Behind two holes in a robot's housing sit infrared receivers for its remote. Each hole needs a cover that passes infrared, hides the electronics and keeps water out.

Datum: the outer face round the hole, with depth measured inward. The hole is 8.0 mm across and the wall is 2.0 mm thick. One of the two holes lies in a round sunk seat 12.4 mm across. The other is in an open flat face, where the cover may stand up to 2 mm proud.

In the sunk one, the receiver's lens is a dome 4 mm across on the hole's axis, and its tip comes to 0.4 mm below the datum. The cover must not touch it.

Expect splashes and wiping, but no other load. Both holes take the same piece: 200,000 a year.

One shape has to suit both holes, so the sunk seat sets the size: a flange 12 mm across and 1.2 mm thick, with its edge chamfered for wiping.

Polycarbonate with a dark tint passes infrared and hides what is behind it. It is injection moulded and glued under the flange, which seals the hole.

A spigot 7.9 mm across centres the piece in the 8 mm hole. It ends 1.8 mm deep, just inside the 2 mm wall. The spigot is hollow, about 5.4 mm wide, right up to the datum, so the 4 mm lens stands inside it with 0.4 mm above its tip and looks through only 1.2 mm of plastic.

A flat on the flange's edge, 0.4 mm deep, takes the moulding gate. Its scar then stays within the round outline and cannot foul the seat.

CAD program (build123d, mm):

```python
"""Receiver window. Z = 0 is the outer face round the hole and Z points outward, so depths are negative."""

from build123d import *

ADD = Mode.ADD
EYE_D = 12.0
EYE_HOLE_D = 8.0
EYE_FLAT = EYE_D / 2 - 0.4  # a flat on the flange, this far from the axis, takes the gate


def turned(*corners, mode=ADD):
    """A section of (radius, z) corners, turned about Z."""
    with BuildSketch(Plane.XZ) as s:
        Polygon(*corners, align=None)
    revolve(s.sketch.faces(), Axis.Z, mode=mode)


with BuildPart() as p:
    turned((0, 1.2), (EYE_D / 2 - 0.3, 1.2), (EYE_D / 2, 0.9), (EYE_D / 2, 0), (EYE_HOLE_D / 2 - 0.05, 0), (EYE_HOLE_D / 2 - 0.05, -1.5), (EYE_HOLE_D / 2 - 0.3, -1.8),
           (EYE_HOLE_D / 2 - 1.2, -1.8), (EYE_HOLE_D / 2 - 1.3, 0), (0, 0))
    split(bisect_by=Plane.YZ.offset(EYE_FLAT), keep=Keep.BOTTOM)

result = p.part
```
